The track's junction box needs a mount in the side of the welded steel frame. Above it is the underside of a top beam, and 385 mm lower the top of a stringer. Posts leave 770 mm clear between them.

Take the middle of that opening as datum. The box weighs 4.5 kg, its back is 364 × 180 mm and centred there, and it has four holes for M8 screws at 340 × 140 mm. Its cables enter from below. A 125 mm earth lead leaves its lower side at mid-length, 20 mm out from its back, and must reach an M6 earth screw on bare frame metal, clear of the box. Once the track is built, nobody can reach behind the mount. Forty a year.

With no access behind, the screws need threads in the mount itself, so its thickness follows from them: 8 mm gives M8 one full diameter of thread. I laser-cut it from S235 and tap it.

The plate reaches from stringer to beam, so it can be welded along both edges without brackets. At the opening's full 385 mm it would have no gap to go in by, and the frame's welds pull the opening tighter still. So I make it 383 mm high, which leaves 1 mm at each edge for the welds to bridge. At 380 mm wide it leaves 20 mm from each screw to the edge.

The M6 earth thread sits 100 mm to one side and 150 mm below the middle. That is 60 mm under the box's lower edge, and √(100² + 60² + 20²) = 118 mm from where the lead comes out, so the lead just reaches. As the plate is welded to the frame, the earth needs no further strap. The plate is painted with the frame, so the face round the M6 thread must be masked to stay bare.

CAD program (FreeCAD, mm):

```python
"""Box plate. Its origin is the middle of its back face; y points down, and z out toward the box."""

import FreeCAD as App
import Part
from FreeCAD import Vector

BEAM_H = 100
LEG_H = 80
STRINGER_Z, FRAME_TOP = 170, 735
POST_LENGTH = FRAME_TOP - BEAM_H - STRINGER_Z - LEG_H
BOX_HOLES = (340, 140)
BOX_PLATE_T = 8
BOX_PLATE_GAP = 1  # over and under the plate, so that it goes into the welded frame; the welds bridge it
FRAME_EARTH_AT = (100, 150)


def grid(dx, dy):
    """Places in a rectangle about a middle."""
    return [(x, y) for x in (-dx / 2, dx / 2) for y in (-dy / 2, dy / 2)]


def bore(shape, places, d, depth):
    return shape.cut([Part.makeCylinder(d / 2, depth, Vector(x, y, 0)) for x, y in places])


def plate(size, radius):
    length, width, thickness = size
    box = Part.makeBox(length, width, thickness, Vector(-length / 2, -width / 2, 0))
    corners = [e for e in box.Edges if abs(e.BoundBox.ZLength - thickness) < 0.001]
    return box.makeFillet(radius, corners)


BOX_SCREWS, FRAME_EARTH = grid(*BOX_HOLES), FRAME_EARTH_AT

part = plate((BOX_HOLES[0] + 40, POST_LENGTH - 2 * BOX_PLATE_GAP, BOX_PLATE_T), 3)
part = bore(part, BOX_SCREWS, 8, BOX_PLATE_T)
part = bore(part, [FRAME_EARTH], 6, BOX_PLATE_T)

result = part
Part.show(result)
```
